This is half of a robot's white body, on the side with the sensors (+y). Datum: robot axis and floor.

The body's outside radius is 237 at z 246, falling in a smooth flare to 210 at z 632 and nearly straight above. The shell stands on a light ring whose lip, radius 233, rises 5 mm inside it. The other half meets it at y 0. Steel brackets with faces at x ±204 offer M4 nuts at y 10, z 457, 552, 660 and 755. Cover strips reach y 19 and hide the screws; their 4.2 mm pegs enter at y 10, z 486 and 726.

A scanner behind looks out between z 274.5 and 311.5, everywhere beyond y 12. Above, a sensor fascia of radius 204 has its lower edge at z 717, to be hidden; its eyes start at z 778. At the sides the shell runs up to the cap, near z 895.

Trolleys bump it. 3,000 a year.

A large, visible, double-curved skin at this volume is an ABS moulding, 3.5 mm thick and painted. It draws off along y.

The seam lies 0.25 mm behind y 0, so the halves meet with a 0.5 mm gap. Eight countersunk M4 screws hold the shell, all under the strips. Between skin and bracket there are 1.5 to 6 mm of air, so a pair of ribs beside each screw bears on the bracket; without them the screw would pull the skin in. Four 5.5 mm holes let the strips' pegs through.

The upper edge dips to z 733 in the middle, 16 mm over the fascia's lower edge, and sweeps up on both sides round the eyes to the cap. It is bevelled.

The scanner's slot is the weak place. It leaves the lowest band joined only by a neck about 12 mm wide at each end. The slot's ends have 14 mm radii there, and the band also rests on the light ring.

The model, in FreeCAD:

```python
"""Sensor-side shell."""

import FreeCAD as App
import Part
from FreeCAD import Vector
import math

WALL = 3.5
SEAM = 0.5
BODY_Z = 246
SILL_Z = 632
WAIST_R, BODY_TAPER, BODY_FLARE = 210, 0.006, 24.7
SLOPE = 12  # degrees, of the upper edge at the sides; it rises toward +y
SHOULDER_Z, BEVEL = 884, 4
NECKLINE = [(0, 733), (13, 737), (23, 749), (32, 774), (38, 808), (43, 840), (49, 867), (57, 887), (66, 895)]  # degrees from the middle, height
SLOT_Z, SLOT_H, SLOT_Y, SLOT_END_R, SLOT_DRAFT = 293, 37, 12, 14, 0.6
PEG_HOLE = 5.5
PEG_RISE = 120
RIB_T, RIB_OFFSET = 1.6, 4.5
CLEAR = {3: 3.4, 4: 4.5, 5: 5.5, 6: 6.6}  # ISO 273 medium
CSK_HEAD = 8.96  # ISO 10642 M4
SHEET_T = 2
SHELF_Z = 608
BRACKET_X = 204
BRACKET_HOLES = (54, 149)
SHELL_SCREW_Y, SHELL_SCREW_SINK = 10, 0.6
BRACKET_Z = SHELF_Z - SHEET_T
SHELL_SCREW_ZS = sorted(BRACKET_Z + side * h for h in BRACKET_HOLES for side in (1, -1))
PEG_ZS = [BRACKET_Z - PEG_RISE, BRACKET_Z + PEG_RISE]
RISE = math.tan(math.radians(SLOPE))


def polar(r, angle):
    return r * math.cos(math.radians(angle)), r * math.sin(math.radians(angle))


def slab(x, y, z):
    """A box between the given limits."""
    return Part.makeBox(x[1] - x[0], y[1] - y[0], z[1] - z[0], Vector(x[0], y[0], z[0]))


def body_r(z):
    """The body's radius: a slight taper, and a cubic flare from the sill down to the light ring."""
    return WAIST_R + BODY_TAPER * (SILL_Z - z) + BODY_FLARE * max(0, (SILL_Z - z) / (SILL_Z - BODY_Z)) ** 3


def body_skin(inset, facing=90):
    circles = [Part.Wire(Part.makeCircle(body_r(z) - inset, Vector(0, 0, z))) for z in range(BODY_Z - 40, 1000, 95)]
    skin = Part.makeLoft(circles, True, False, False, 8)
    return skin.rotated(Vector(0, 0, 0), Vector(0, 0, 1), facing + 180)


def side_ribs(side, heights):
    """Pairs of ribs inside the side seams, which bear on the shell brackets. side: the sign of y."""
    ribs = []
    for height in heights:
        for dz in (-RIB_OFFSET, RIB_OFFSET):
            points = [Vector(-250, side * y, height + dz + side * z) for y, z in ((-1, -RIB_T / 2), (70, -RIB_T), (70, RIB_T), (-1, RIB_T / 2))]
            ribs.append(Part.Face(Part.makePolygon(points + points[:1])).extrude(Vector(500, 0, 0)))
    return Part.makeCompound(ribs).cut(slab((-BRACKET_X, BRACKET_X), (-100, 100), (0, 1000)))


def shell_screw_seats(side, heights, xs=(1, -1)):
    """The top faces of the countersunk screws under the side strips."""
    turn = App.Rotation(Vector(0, 0, 1), 35)
    return [
        App.Placement(
            Vector(s * (round(body_r(z), 1) - SHELL_SCREW_SINK), side * SHELL_SCREW_Y, z),
            App.Rotation(Vector(0, 1, 0), s * 90) * turn,
        )
        for z in heights
        for s in xs
    ]


def shell_screw_holes(seats):
    sink = (CSK_HEAD - CLEAR[4]) / 2
    head = Part.makeCone(CLEAR[4] / 2, CSK_HEAD / 2 + 3, sink + 3, Vector(0, 0, -sink))
    shank = Part.makeCylinder(CLEAR[4] / 2, 8 - sink, Vector(0, 0, -8))
    countersink = head.fuse(shank)
    return [countersink.transformed(seat.toMatrix()) for seat in seats]


def peg_holes(seats):
    """For the pegs of the side strips"""
    hole = Part.makeCylinder(PEG_HOLE / 2, 3 * WALL, Vector(0, 0, -1.5 * WALL))
    return [hole.transformed(seat.toMatrix()) for seat in seats]


def scanner_slot(grow):
    flare = 260 * math.tan(math.radians(SLOT_DRAFT))
    back, half = SLOT_Y - grow, SLOT_H / 2 + grow
    section = [
        Vector(-300, back, SLOT_Z - half),
        Vector(-300, back + 260, SLOT_Z - half - flare),
        Vector(-300, back + 260, SLOT_Z + half + flare),
        Vector(-300, back, SLOT_Z + half),
    ]
    slot = Part.Face(Part.makePolygon(section + section[:1])).extrude(Vector(600, 0, 0))
    ends = [e for e in slot.Edges if abs(e.CenterOfMass.x) < 1 and e.CenterOfMass.y < back + 1]
    return slot.makeFillet(SLOT_END_R + grow, ends)


def neckline():
    """All that lies over the bevelled upper edge of the sensor-side shell."""
    half = NECKLINE + [(a, SHOULDER_Z + RISE * WAIST_R * math.cos(math.radians(a))) for a in (78, 89, 100)]
    line = [(-a, z) for a, z in half[:0:-1]] + half
    outer = [Vector(*polar(body_r(z), 90 - a), z) for a, z in line]
    low, high = [], []
    for k, p in enumerate(outer):
        out = Vector(p.x, p.y, 0).normalize()
        along = outer[min(k + 1, len(line) - 1)] - outer[max(k - 1, 0)]
        lean = along.cross(out).normalize() * BEVEL - out * WALL
        low.append(p - lean * 0.6)
        high.append(p + lean * 1.6)
    edges = []
    for points in (low, high):
        curve = Part.BSplineCurve()
        curve.interpolate(Points=points, Parameters=[float(k) for k in range(len(line))])
        edges.append(curve.toShape())
    bevel = Part.makeRuledSurface(edges[0], edges[1])
    return bevel.extrude(Vector(0, 0, 250))


drilled = True

shell = body_skin(0).common(slab((-300, 300), (SEAM / 2, 300), (BODY_Z, 920)))
shell = shell.cut(body_skin(WALL).cut(side_ribs(1, SHELL_SCREW_ZS)))
shell = shell.cut(neckline())
shell = shell.cut(scanner_slot(0))
if drilled:
    for hole in shell_screw_holes(shell_screw_seats(1, SHELL_SCREW_ZS)):
        shell = shell.cut(hole)
    for hole in peg_holes(shell_screw_seats(1, PEG_ZS)):
        shell = shell.cut(hole)

result = shell
Part.show(result)
```
